A chair back's mesh, 1 mm thick, has to be stretched over a stiff rim before it goes into the back frame, whose recess is 447 mm wide, about 365 high in the middle, open at its lower edge and bowed by about 32 mm across its width. On the centreline, 54 mm above that edge, is the datum for ten fixing points: 70 mm either side at heights 286 and −26, and 200 either side at 260, 140 and 20; at each, a 3 mm thick floor lies 13 mm behind the frame's front face, and a 4.2 × 13 mm thread-forming screw comes through it from behind. The front face also curves up its height: at 60 it stands 23 mm further forward than at −20, and 70 mm further than at 300. The frame's own window is about 372 mm wide and the rim should not show in it. Production is 30,000 a year.

The rim has to hold the mesh's edge and disappear. I mould it in PP, 4 mm thick and already curved, so the screws don't have to bend it. It is 443 mm wide: with the mesh wrapped round it, 1 mm of room stays on each side. Its window is 380 mm wide, which keeps its inner edge behind the frame's. That leaves about 31 mm at the sides for a folded hem.

The hem is stapled on from behind. A 4 mm staple goes through two layers of mesh and about 2 mm into the rim, so its points stay inside. The outer edges are rounded to 1.2 mm to spare the knit. The window's front edge has the same radius, because a sitter bends the mesh back over it and a sharp edge would wear the knit there. The window's rear edge stays sharp, as the mesh doesn't reach it.

Ten bosses, 8.4 mm across at their ends, reach back to the frame's floors. The screws enter them by 10 mm, in pilot holes 3.5 mm wide and 10.8 deep.

CAD program (FreeCAD, mm):

```python
"""Mesh rim. x points forward and z up; the origin is on the centreline at the datum's height, about 59 mm ahead of the frame's front face."""

import FreeCAD as App
import Part
from FreeCAD import Vector
from math import radians, sqrt, tan

SCREW_L = 13
PILOT_D = 3.5
SIDES = (-1, 1)  # the sitter's right, then left
BACK = {-80: (-66, -80), -20: (-35, -77), 20: (-20, -68), 60: (-12, -57), 100: (-15, -55), 140: (-24, -61), 180: (-37, -70),
        220: (-51, -80), 260: (-66, -92), 300: (-82, -101), 340: (-99, -112)}  # z: front and rear face at the sides
BACK_HALF = 227
BACK_BOW = 32
BACK_WALL = 3.5
BACK_DRAFT = 1
BACK_OUTLINE = dict(half=BACK_HALF, top=(316, 302, 20), bottom=(-54, -16, 12))  # z in the middle, z at the corners, radius of the corners
RIM_WINDOW = dict(half=190, top=(270, 262, 25), bottom=(-18, 8, 30))
RIM_T = 4
RIM_EDGE = 1.2
MESH_T = 1
MESH_PROUD = 1.5
BOSS_END = 13
WELL_FLOOR = 3
RIM_GAP = 1
RIM_SCREWS = [(side * y, z) for side in SIDES for y, z in ((70, 286), (200, 260), (200, 140), (200, 20), (70, -26))]


def slope(angle):
    return tan(radians(angle))


RIM_INSET = BACK_WALL + RIM_GAP  # of the mesh that wraps the rim


def peg(at, d, length, draft=0.5):
    return Part.makeCone(d / 2, d / 2 - length * slope(draft), length, at, Vector(1, 0, 0))


def row_x(y, z):
    """Where the back's front face lies, at one of its rows."""
    radius = (BACK_HALF**2 + BACK_BOW**2) / (2 * BACK_BOW)
    return BACK[z][0] - BACK_BOW + radius - sqrt(radius**2 - y**2)


def layer(front, rear):
    """What lies between two copies of the back's front face, each moved forward by so much."""
    edge, wires = BACK_HALF + 60, []
    for z in BACK:
        middle, side = row_x(0, z), row_x(edge, z)
        front_right, front_left = Vector(side + front, -edge, z), Vector(side + front, edge, z)
        rear_right, rear_left = Vector(side + rear, -edge, z), Vector(side + rear, edge, z)
        wires.append(
            Part.Wire([
                Part.Arc(front_right, Vector(middle + front, 0, z), front_left).toShape(),
                Part.LineSegment(front_left, rear_left).toShape(),
                Part.Arc(rear_left, Vector(middle + rear, 0, z), rear_right).toShape(),
                Part.LineSegment(rear_right, front_right).toShape(),
            ])
        )
    return Part.makeLoft(wires, True, False, False, 8)


FRONT_SKIN = layer(0, -1)


def face_x(y, z):
    """Where the back's front face lies, anywhere."""
    line = Part.makeLine(Vector(-300, y, z), Vector(300, y, z))
    return max(vertex.X for vertex in line.common(FRONT_SKIN).Vertexes)


def corner(x, y, middle, side, radius):
    """Three points on a rounded corner, from the straight side to the bowed edge."""
    rise = middle - side
    up = 1 if rise > 0 else -1
    bow = (y**2 + rise**2) / (2 * abs(rise))
    bow_centre = Vector(x, 0, middle - up * bow)
    centre = Vector(x, y - radius, bow_centre.z + up * sqrt((bow - radius)**2 - (y - radius)**2))
    sideways = Vector(0, 1, 0)
    outward = (centre - bow_centre).normalize()
    halfway = (sideways + outward).normalize()
    return [centre + direction * radius for direction in (sideways, halfway, outward)]


def back_outline(x, inset, half, top, bottom):
    y = half - inset
    top_middle, bottom_middle = top[0] - inset, bottom[0] + inset
    top_left = corner(x, y, top_middle, top[1] - inset, max(top[2] - inset, 3))
    bottom_left = corner(x, y, bottom_middle, bottom[1] + inset, max(bottom[2] - inset, 3))
    top_right = [Vector(p.x, -p.y, p.z) for p in top_left]
    bottom_right = [Vector(p.x, -p.y, p.z) for p in bottom_left]
    return Part.Wire([
        Part.Arc(top_left[2], Vector(x, 0, top_middle), top_right[2]).toShape(),
        Part.Arc(top_right[2], top_right[1], top_right[0]).toShape(),
        Part.LineSegment(top_right[0], bottom_right[0]).toShape(),
        Part.Arc(bottom_right[0], bottom_right[1], bottom_right[2]).toShape(),
        Part.Arc(bottom_right[2], Vector(x, 0, bottom_middle), bottom_left[2]).toShape(),
        Part.Arc(bottom_left[2], bottom_left[1], bottom_left[0]).toShape(),
        Part.LineSegment(bottom_left[0], top_left[0]).toShape(),
        Part.Arc(top_left[0], top_left[1], top_left[2]).toShape(),
    ])


def outline_prism(inset, outline=BACK_OUTLINE, draft=BACK_DRAFT):
    """An outline drawn along x, wider toward the front by the draft."""
    wires = [back_outline(x, inset - (x + 40) * slope(draft), **outline) for x in (-160, 60)]
    return Part.makeLoft(wires, True, True)


def rim_body():
    front = MESH_PROUD - MESH_T
    body = outline_prism(RIM_INSET + MESH_T).common(layer(front, front - RIM_T))
    # the rear and the front face
    broad_faces = sorted(body.Faces, key=lambda face: face.Area)[-2:]
    return body.makeFillet(RIM_EDGE, [edge for face in broad_faces for edge in face.Edges])


rim = rim_body().cut(outline_prism(0, outline=RIM_WINDOW, draft=-BACK_DRAFT))
# a sitter bends the mesh back over the window's front edge
front_face = max((face for face in rim.Faces if len(face.Wires) > 1), key=lambda face: face.CenterOfMass.x)
window_edge = min(front_face.Wires, key=lambda wire: wire.Length)
rim = rim.makeFillet(RIM_EDGE, window_edge.Edges)
boss_space = layer(-1, -30)
for y, z in RIM_SCREWS:
    end = Vector(face_x(y, z) - BOSS_END, y, z)
    boss = peg(end, 8.4, BOSS_END + 5, -1).common(boss_space)
    pilot = peg(end, PILOT_D, SCREW_L - WELL_FLOOR + 0.8)
    rim = rim.fuse(boss).cut(pilot)

result = rim
Part.show(result)
```
